Two ball bearings, 30 x 42 x 7 mm, carry a robot's neck post, and their outer rings rest on shoulders 20 mm apart in a housing bored to 39 mm between them. This piece keeps the inner rings the same distance apart on the 30 mm post while an M30 x 1.5 lock nut clamps the whole stack; the inner rings are 33.6 mm across, and the shields beside them must not be touched. It turns with the post, in dry rooms, and 50 are needed a year.

The length has to match the housing's shoulders: 20 mm, with both ends faced square. If it were short, the nut would pull the inner rings together and load the balls sideways.

A plastic sleeve would creep under the nut and let the stack go slack, so this one is aluminium 6061-T6. It is turned and bored from tube in one chucking, parted off and faced to length.

The bore is 30.1, which slides over the post. The outside is 34, with 0.3 mm chamfers on every edge. The end faces therefore stop at 33.4 mm and bear on the inner rings alone, clear of the shields. Between spacer and housing 2.5 mm stays free.

The model, in FreeCAD:

```python
"""Bearing spacer."""

import FreeCAD as App
import Part
from FreeCAD import Vector

PAN_BEARING, BEARING_GAP = (30, 42, 7), 20  # 6806
SPACER_D, SPACER_BORE, SPACER_EDGE = 34, PAN_BEARING[0] + 0.1, 0.3


def half_section(points):
    """The section of a round piece, from (radius, z) points."""
    corners = [Vector(r, 0, z) for r, z in points]
    return Part.Face(Part.makePolygon(corners + corners[:1]))


def ring_section(bore_d, outer_d, length, edge):
    a, b = bore_d / 2, outer_d / 2
    return half_section([(a + edge, 0), (b - edge, 0), (b, edge), (b, length - edge), (b - edge, length),
                         (a + edge, length), (a, length - edge), (a, edge)])


spacer = ring_section(SPACER_BORE, SPACER_D, BEARING_GAP, SPACER_EDGE).revolve(
    Vector(0, 0, 0), Vector(0, 0, 1), 360)

result = spacer
Part.show(result)
```
